On top of a robot's turret, a bundle of leads rises near the swing axis and twists as the robot turns; this part holds the clip at the bundle's upper end. It stands on a level machined pad with two M5 threads 16 mm apart. From the middle between them, the bundle's axis lies 51 mm forward, square to the line of the threads, and 17 mm to the right along that line, seen facing forward. The clip sits 220 mm above the pad. With its spacer it holds the bundle 27 mm off its seat, and its M6 screw stands 25 mm beside the bundle. A grease nipple stands 26 mm behind the threads, and a guard lies 284 mm above the pad. The leads pull with about 10 N in any direction, and the clip should move no more than 1 mm. 400 a year, in oily air.

The job is a stiff, tall arm on a small footing. One strip of 5 mm S355, laser cut, bent once and powder coated, does it without welding or tools of its own.

The wall's front face stands 51 - 27 = 24 mm ahead of the threads. The clip's M6 thread is 25 - 17 = 8 mm to the other side of the middle, tapped straight into the wall.

Thickness comes from stiffness. A 32 x 5 mm wall, 220 mm tall, gives 3 x 210,000 x 333 / 220³ = 20 N/mm, so 10 N moves the clip about 0.5 mm. The foot bends too, over the 21.5 mm from the screws to the middle of the wall, and adds up to 10 x 220² x 21.5 / (210,000 x 333) = 0.15 mm. That makes 0.65 mm at most, within the 1 mm. At 3 mm thickness the wall alone would let it move 2.3 mm.

The foot is 36 mm long and ends 12 mm behind the threads, clear of the nipple. The wall ends 12 mm above the clip's screw, well under the guard. The 8 mm inside bend leaves room for the M5 heads.

CAD program (CadQuery, mm):

```python
"""Lead bracket.

The foot's underside lies on z = 0 and the wall's front face on y = 0. Forward is -y and right is -x; the middle between the M5 threads is at y = 24.
"""

import cadquery as cq

CLEAR = {3: 3.4, 4: 4.5, 5: 5.5, 6: 6.6, 8: 9, 10: 11, 12: 13.5, 16: 18}
BRACKET_T, BEND_R = 5, 8
BRACKET_HEEL = 24  # from an angle's wall to the screws in its foot
HARNESS_SCREWS = [(-8, 0), (8, 0)]

width, foot = 32, 36
screw = 6
across, z = 8, 220
height = z + 12

outer, half = BEND_R + BRACKET_T, width / 2

bracket = (
    cq.Workplane("YZ")
    .workplane(offset=-half)
    .polyline([(0, 0), (foot, 0), (foot, BRACKET_T), (BRACKET_T, BRACKET_T), (BRACKET_T, height), (0, height)])
    .close()
    .extrude(width)
)

# the bend
bracket = bracket.edges(cq.selectors.NearestToPointSelector((0, BRACKET_T, BRACKET_T))).fillet(BEND_R)
bracket = bracket.edges(cq.selectors.NearestToPointSelector((0, 0, 0))).fillet(outer)

# the corners of the foot and the wall
bracket = bracket.edges("|Z and >Y").fillet(5)
bracket = bracket.edges("|Y and >Z").fillet(5)

foot_holes = (
    cq.Workplane("XY")
    .pushPoints([(x, BRACKET_HEEL) for x, y in HARNESS_SCREWS])
    .circle(CLEAR[5] / 2)
    .extrude(BRACKET_T)
)
wall_threads = cq.Workplane("XZ").center(across, z).circle(screw / 2).extrude(-BRACKET_T)

result = bracket.cut(foot_holes).cut(wall_threads)
```
